A wire feeder and a junction box have to be mounted at the front of a welding boom. Datum is the middle of four M8 threads in the boom's flat side, 190 mm apart along it and 120 mm in height.

The feeder sits above the boom, with its 80 mm wide mounting face in the plane of the boom's side. It has two M8 threads, 45 mm toward the tip and 205 and 305 mm up. It weighs 5.5 kg, and its motor reaches 600 mm up. Someone may lean on the motor's top with 200 N. The junction box, 140 x 150 mm, goes over the datum with two M5 screws at ±82 mm along the boom. Toward the tip, 130 mm are free. Thirty machines a year, one each.

All the mounting faces lie in one plane, so a flat plate is enough. It is laser cut from 8 mm S355, with no bends. A base of 220 x 160 mm covers the boom's threads and carries the box. It ends 110 mm toward the tip, inside the room given. From it a tongue 80 mm wide, as wide as the feeder, rises to 335 mm.

Leaning on the motor decides the thickness. 200 N acts 520 mm above the foot of the tongue and gives 104 N m. At 8 mm that is 122 MPa. At 5 mm it would be 312 MPa, too near the yield point of S355.

Six 9 mm holes take the M8 screws of boom and feeder, with play to line the feeder up. The two holes for the box are tapped M5 in the plate. The outer corners are rounded by 8 mm. The two inner ones at the foot of the tongue are sharp, which ductile S355 bears at 122 MPa from an occasional push.

The part in CadQuery (millimetres):

```python
"""Feeder plate."""

import cadquery as cq

CLEAR = {3: 3.2, 4: 4.5, 5: 5.5, 6: 6.6, 8: 9, 10: 11, 12: 13.5, 16: 17.5}


def corners(a, b, at=(0, 0)):
    return [(at[0] + i * a / 2, at[1] + j * b / 2) for i in (-1, 1) for j in (-1, 1)]


def pair(a, at=(0, 0)):
    return [(at[0] + i * a / 2, at[1]) for i in (-1, 1)]


FEEDER_X, FEEDER_W, FEEDER_Z, FEEDER_SCREWS = -2325, 80, 175, (30, 130)
FEEDER_PLATE_X = -2280
FEEDER_PLATE_W = 220
FEEDER_PLATE_H = 160
FEEDER_PLATE_T = 8
FEEDER_PLATE_BOLTS = (190, 120)
JUNCTION_SCREWS = 164

x = FEEDER_X - FEEDER_PLATE_X
height = FEEDER_Z + sum(FEEDER_SCREWS)

upright = (
    cq.Workplane("XY")
    .center(x, height / 2)
    .rect(FEEDER_W, height)
    .extrude(FEEDER_PLATE_T)
    .edges("|Z")
    .fillet(8)
)

result = (
    cq.Workplane("XY")
    .rect(FEEDER_PLATE_W, FEEDER_PLATE_H)
    .extrude(FEEDER_PLATE_T)
    .edges("|Z")
    .fillet(8)
    .union(upright)
    .pushPoints(corners(*FEEDER_PLATE_BOLTS) + [(x, FEEDER_Z + z) for z in FEEDER_SCREWS])
    .circle(CLEAR[8] / 2)
    .cutThruAll()
    .pushPoints(pair(JUNCTION_SCREWS))
    .circle(5 / 2)
    .cutThruAll()
)
```
